- Job: gives a robot's turning frame a rear lifting point, and holds down its sheet cover there.
- It stands on the top edge of an upright steel wall, 12 mm thick. The edge is 113 mm long; its rear end is the datum.
- An M16 eye bolt with a 27 mm shank goes in from above, 38 mm ahead of the datum and 17 mm inboard of the wall's middle.
- Two M6 cover screws lie on the bolt's line, 88 and 110 mm ahead of the datum.
- The 2 mm cover's underside is 25 mm above the wall's edge. Its flat reaches 53 mm inboard and 39 mm outboard of the bolt's line.
- Load: 2.8 kN straight up, if the other rear sling goes slack.
- Indoors, dusty. 240 a year.

The block has to fill the 25 mm between wall and cover, so that the eye bolt clamps the sheet against solid steel. That makes it a length of 70 x 25 mm flat bar in S235, sawn to 128 mm and welded to the wall. Nothing here calls for a shaped piece.

The M16 thread runs right through. With 2 mm of the shank in the cover, 25 mm is left to engage. The two M6 threads are blind, 13 mm deep.

The bolt's line is 11 mm inside the wall's face, so 2.8 kN bends the block with 31 N m. Over 128 x 25 mm that is about 2 MPa. The bar reaches 35 mm to each side of the bolt, which supports the cover and leaves room for a weld along both faces of the wall. The M16 thread passes 3 mm from the inner face, so the weld there stops 15 mm short of the bolt's line on either side. About the wall's outer face the load pulls on the inner weld with 2.8 x 23 / 12 = 5.4 kN; the 23 mm of 5 mm fillet behind the bolt would hold that alone, at 66 MPa. Threads are cut after welding, so heat and spatter can't spoil them.

CAD program (build123d, mm):

```python
"""Eye block. Its underside lies on z = 0 and the bolt's line on y = 0; x points ahead, and the wall's rear end, the datum, is at x = -278."""

from build123d import *

PITCH = {3: 0.5, 4: 0.7, 5: 0.8, 6: 1, 8: 1.25, 10: 1.5, 12: 1.75, 16: 2, 20: 2.5}
CORE = {3: 2.5, 4: 3.3, 5: 4.2, 6: 5, 8: 6.8, 10: 8.5, 12: 10.2, 16: 14, 20: 17.5}
WALL_REAR = -278
EYE_AT = (-240, 205)
EYE_BLOCK_X = (WALL_REAR, -150)
EYE_BLOCK_Y = (170, 240)
EYE_BLOCK_T = 25
COVER_TOP_SCREWS = [(-190, EYE_AT[1]), (-168, EYE_AT[1])]
UP = (Align.CENTER, Align.CENTER, Align.MIN)


def spots(points, z):
    return Locations(*[(x, y, z) for x, y in points])


def tapped(d, depth=None):
    Hole(d / 2, depth)
    if depth:
        Hole(CORE[d] / 2, depth + 3 * PITCH[d])


with BuildPart() as block:
    with Locations((sum(EYE_BLOCK_X) / 2, 0, 0)):
        Box(EYE_BLOCK_X[1] - EYE_BLOCK_X[0], EYE_BLOCK_Y[1] - EYE_BLOCK_Y[0], EYE_BLOCK_T, align=UP)
    with Locations((EYE_AT[0], 0, EYE_BLOCK_T)):
        tapped(16)
    with spots([(x, 0) for x, _ in COVER_TOP_SCREWS], EYE_BLOCK_T):
        tapped(6, 13)

result = block.part
```
